This arm carries one rotor of a 165 g folding drone and swings 110° about a vertical post; x runs from the post's axis to the motor's axis at 84.5 mm, and z = 0 is the face of a cover that closes the motor's end from below. The post is 5.3 mm thick between thrust faces at z = 3.95 and 10.75, the body's window leaves z = 3.2 to 11.0 for the first 19 mm, and its edges stop the arm at y = −6.5 (open) and 4.5 (folded), while a 26 N/mm leaf, reaching to 5.7 mm from the axis at 206° (open) and 96° (folded), must hold it with about 60 mN·m. The motor has three M1.6 threads on an 11 mm circle and an 18.2 mm bell starting 4 mm above its seat, three 0.6 mm leads must reach the body through the hinge, the cover's strip begins at x = 30 and seats at z = 6.2, with screws at x = 35.5 and 67, and a leg below x = 89 pushes up with 18 N in a bad landing; 100,000 a year.

Thrust is small; the landing sizes this arm. I mould it in ABS as a channel open below, with 1.1 mm walls, so that the leads can be laid in and one pair of mould halves forms it.

The window leaves only a 6.7 mm high neck. There, 18 N at 80 mm makes 1,440 N·mm. Two inner ribs, 1.4 mm thick, halve the stress to about 32 MPa and leave a lane for the leads beside them. Beyond the neck the arm deepens to 13.1 mm, but from x = 41 to 63 a notch lifts its lower edge to z = 5, flush with the cover. On the 8.1 mm left there, 18 N at 46 mm makes 830 N·mm and about 30 MPa without the cover's help, so the neck still governs, though barely.

The root is a ring with a ribbed sleeve, which has 0.2 mm of play on the post. A slot in the ring's top lets the leads out. Outside, a cam rises 0.45 mm, with its ramps in the last 8° before each stop, so the leaf pushes the arm home at both ends. A slanted flat at the top lets the leaf slide in from above.

At the far end a cup with a 1.1 mm floor takes the motor.

The model, in CadQuery:

```python
"""Front arm right."""

from math import cos, radians, sin, tan
import cadquery as cq

WALL = 1.2
THIN = 1.1
DRAFT, RIB_DRAFT = 1.0, 0.6
SMALL_PILOT = 1.1
SMALL_BOSS = 3.2
ANGLE, FOLD = -26.0, 110
LENGTH, INNER, OUTER, NECK, STRIP = 84.5, 4.5, -6.5, 65.0, 30.0
NECK_Z, ARM_EDGE_Z, RIDGE_Z, RIDGE_IN = (4.0, 10.7), 11.9, 13.1, 3.0
NOTCH, NOTCH_H, STEP = (43.3, 21.5), 5.0, (65.3, 61.0)  # back from the motor
HUB_R = 6.0
POST_D = 5.2
SLEEVE_R = 3.8
HINGE_PLAY = 0.2
NECK_RIBS, NECK_RIB_T = (-2.7, 0.7), 1.4  # in the front arms, which carry the legs
CAM_LIFT, CAM_RAMP = 0.45, 8  # height, and degrees from a stop to the crest
LEAD_WAY_ANGLE = 195
RING_RIBS = (45, 95, 145)
CUP_R = 9.3
CUP_H = 9.9
SEAT_Z = 6.3
COVER_SCREWS, COVER_Z = (49.0, 17.5), (NOTCH_H, NOTCH_H + WALL)
BASE_PCD = 11.0


def polar(r, angle):
    return r * cos(radians(angle)), r * sin(radians(angle))


def rect(a0, a1, b0, b1):
    return [(a0, b0), (a1, b0), (a1, b1), (a0, b1)]


def inset(points, by):
    """The convex, counterclockwise outline moved inward; corner radii follow."""
    flat = [cq.Vector(p[0], p[1]) for p in points]
    out = []
    for k, p in enumerate(points):
        a = (flat[k] - flat[k - 1]).normalized()
        b = (flat[(k + 1) % len(flat)] - flat[k]).normalized()
        q = flat[k] + cq.Vector(-a.y - b.y, a.x + b.x) * (by / (1 + a.dot(b)))
        r = p[2] if len(p) > 2 else 0
        out.append((q.x, q.y, r and r - by))
    return out


def outline(points, h=0.0, plane="XY"):
    """A closed wire through (a, b) or (a, b, corner radius); the first corner is sharp."""
    at = [cq.Vector(p[0], p[1]) for p in points]
    path = cq.Workplane(plane).workplane(offset=h).moveTo(at[0].x, at[0].y)
    for k in range(1, len(at)):
        r = points[k][2] if len(points[k]) > 2 else 0
        if r:
            a = (at[k - 1] - at[k]).normalized()
            b = (at[(k + 1) % len(at)] - at[k]).normalized()
            half = a.getAngle(b) / 2
            start, stop = at[k] + a * (r / tan(half)), at[k] + b * (r / tan(half))
            crown = at[k] + (a + b).normalized() * (r / sin(half) - r)
            path = path.lineTo(start.x, start.y).threePointArc((crown.x, crown.y), (stop.x, stop.y))
        else:
            path = path.lineTo(at[k].x, at[k].y)
    return path.close()


def loft(lower, z0, upper, z1):
    return cq.Workplane(obj=cq.Solid.makeLoft([outline(lower, z0).val(), outline(upper, z1).val()], True))


def prism(points, h0, h1, draft=DRAFT):
    """Has the outline at h0 and narrows toward h1 (widens, if the draft is negative)."""
    return loft(points, h0, inset(points, (h1 - h0) * tan(radians(draft))), h1)


def block(x0, x1, y0, y1, z0, z1):
    return cq.Workplane(origin=(x0, y0, z0)).box(x1 - x0, y1 - y0, z1 - z0, centered=False)


def peg(a, b, h0, h1, d, draft=RIB_DRAFT):
    """A round boss or core pin, d across at h0."""
    length = abs(h1 - h0)
    return cq.Workplane(obj=cq.Solid.makeCone(
        d / 2, d / 2 - length * tan(radians(draft)), length, cq.Vector(a, b, h0), cq.Vector(0, 0, h1 - h0)))


def pilot(a, b, h0, h1, d):
    """The hole for a thread-forming screw, with its lead-in."""
    hole = cq.Workplane(origin=(a, b, h0)).circle(d / 2).extrude(h1 - h0)
    return hole.union(peg(a, b, h0, h0 + 0.25, d + 0.45, 45))


def arm_plan(wall=0.0):
    """The arm seen from above, without its ring and cup."""
    return inset([(0, INNER), (-2, 0.5 - HUB_R), (5, OUTER, 8), (LENGTH - 5, OUTER), (LENGTH - 5, INNER)], wall)


def arm_underside():
    """All that lies under the arm's lower edge."""
    end, neck = LENGTH, LENGTH - NECK
    line = [(-12, NECK_Z[0]), (neck, NECK_Z[0], 1.5), (neck + NECK_Z[0], 0, 1.5), (end - NOTCH[0], 0), (end - NOTCH[0] + 0.3, NOTCH_H, 1.5),
            (end - NOTCH[1] - 0.3, NOTCH_H, 1.5), (end - NOTCH[1], 0), (end + 12, 0), (end + 12, -8), (-12, -8)]
    return outline(line, plane="XZ").extrude(20, both=True)


def arm_step(by=0.0):
    """All that lies over the neck and the slanted step; by moves the step toward the motor."""
    def top_view(x):
        return [(-12, OUTER - 1), (LENGTH - STEP[0] - 0.4 + x, OUTER - 1), (LENGTH - STEP[1] + 0.4 + x, INNER + 1), (-12, 12)]

    return loft(top_view(by / 2), NECK_Z[1] - by, top_view(2.6 + 1.4 * by), 14)


def bell_relief(by=0.0):
    return peg(LENGTH, 0, CUP_H - by, 15, 2 * CUP_R + 0.5 + 1.2 * by, -35)


def arm_channel():
    """The room for the motor's leads, from the cup to the ring."""
    end = LENGTH
    ridge = [(OUTER, 0), (INNER, 0), (INNER, NECK_Z[1] - 1.45), (INNER - RIDGE_IN - 0.3, RIDGE_Z - 1.15), (OUTER, ARM_EDGE_Z - THIN)]
    under_ridge = (
        outline(ridge, end - STEP[0], "YZ").extrude(STEP[0] - 8)
        .cut(arm_step(WALL))
        .cut(bell_relief(WALL))
    )
    roof = (
        block(-10, end - 11.5, -20, 20, -1, NECK_Z[1] - THIN)
        .union(block(end - 12, end, -20, 20, -1, CUP_H - THIN))
        .union(under_ridge)
    )
    return (
        prism(arm_plan(THIN), -0.5, RIDGE_Z)
        .union(peg(0, 0, -0.5, RIDGE_Z, 2 * (HUB_R - 0.9), DRAFT))
        .intersect(roof)
    )


def cam_angles():
    """Where the detent spring's nose lies on the ring: arm folded, arm open."""
    opened = 180 + abs(ANGLE)
    return opened - FOLD, opened


def arm():
    end, middle = LENGTH, (INNER + OUTER) / 2
    first, last = cam_angles()
    ring = HUB_R + NECK_Z[0] * tan(radians(DRAFT))
    channel = arm_channel()

    # At either stop the spring bears on a ramp of this cam
    cam = (
        cq.Workplane()
        .moveTo(*polar(ring + CAM_LIFT, first + CAM_RAMP))
        .threePointArc(polar(ring + CAM_LIFT, (first + last) / 2), polar(ring + CAM_LIFT, last - CAM_RAMP))
        .lineTo(*polar(ring - 0.2, last + 0.5))
        .lineTo(0, 0)
        .lineTo(*polar(ring - 0.2, first - 0.5))
        .close()
    )
    top_view = (
        cq.Sketch()
        .face(outline(arm_plan()).val())
        .circle(ring)
        .push([(end, 0)])
        .circle(CUP_R)
        .reset()
        .clean()
        .vertices()
        .filter(lambda v: end - 12 < v.X < end or 3 < v.X < 7 and abs(v.Y - INNER) < 0.01)
        .fillet(3)
        .reset()
        .face(cam.val())
        .clean()
    )
    body = cq.Workplane().placeSketch(top_view).extrude(RIDGE_Z + 0.2, taper=DRAFT)

    # Ridged roof, the slanted step down to the neck, the relief round the bell, and the lower edge
    over_roof = [(OUTER - 1, ARM_EDGE_Z - 0.15), (INNER - RIDGE_IN, RIDGE_Z), (INNER + 1, NECK_Z[1] - 0.8), (INNER + 1, 15), (OUTER - 1, 15)]
    body = (
        body.cut(outline(over_roof, end - STEP[0] - 1, "YZ").extrude(STEP[0] + 1))
        .cut(arm_step())
        .cut(bell_relief())
        .cut(arm_underside())
    )
    body = body.edges("%LINE").filter(lambda e: e.Length() > 40 and e.Center().z > CUP_H).fillet(0.5)

    # Lead-in on the ring for the detent spring's nose
    lead_in = (
        cq.Workplane("XZ")
        .polyline([(HUB_R - 0.75, NECK_Z[1]), (HUB_R + 0.75, NECK_Z[1] - 3.5), (HUB_R + 0.75, NECK_Z[1])])
        .close()
        .extrude(4, both=True)
        .rotate((0, 0, 0), (0, 0, 1), last)
    )
    body = body.cut(lead_in).cut(channel)

    # Ribbed sleeve on the hinge post, and the leads' way up out of the ring
    body = body.union(peg(0, 0, NECK_Z[0], NECK_Z[1] - 0.5, 2 * SLEEVE_R, -RIB_DRAFT))
    ring_rib = prism(rect(3, 5.6, -0.65, 0.65), NECK_Z[0], NECK_Z[1] - 0.5, -RIB_DRAFT)
    for t in RING_RIBS:
        body = body.union(ring_rib.rotate((0, 0, 0), (0, 0, 1), t))
    for y in NECK_RIBS:
        rib = prism(rect(1.5, STRIP - 0.5, y - NECK_RIB_T / 2, y + NECK_RIB_T / 2), NECK_Z[0], RIDGE_Z, -RIB_DRAFT)
        body = body.union(rib.intersect(channel))
    body = body.cut(peg(0, 0, NECK_Z[0], NECK_Z[1], POST_D + HINGE_PLAY + 0.1))
    body = body.cut(peg(0, 0, NECK_Z[0], NECK_Z[0] + 0.3, POST_D + 0.8, 45))
    lead_way = [polar(r, LEAD_WAY_ANGLE + t) for r, ts in ((3.98, (-30, -10, 10, 30)), (4.95, (30, 15, 0, -15, -30))) for t in ts]
    body = body.cut(outline(lead_way, NECK_Z[1] - 2).extrude(3))

    # Motor seat: three M1.6 on an 11 mm circle
    body = body.cut(peg(end, 0, CUP_H, SEAT_Z, 2 * (CUP_R - THIN - 0.1), DRAFT))
    body = body.cut(peg(end, 0, 0, SEAT_Z - THIN, 2 * (CUP_R - THIN), DRAFT))
    seat = cq.Workplane(origin=(end, 0, 0))
    body = body.cut(seat.circle(5.2 / 2).extrude(CUP_H))
    base_holes = cq.Workplane(origin=(end, 0, 0)).polarArray(BASE_PCD / 2, 0, 360, 3).circle(1.8 / 2).extrude(CUP_H)
    body = body.cut(base_holes)

    for back in COVER_SCREWS:
        body = body.union(peg(end - back, middle, COVER_Z[1], ARM_EDGE_Z + 0.2, SMALL_BOSS, -RIB_DRAFT))
        body = body.cut(pilot(end - back, middle, COVER_Z[1], COVER_Z[1] + 5, SMALL_PILOT))
    return body


result = arm()
```
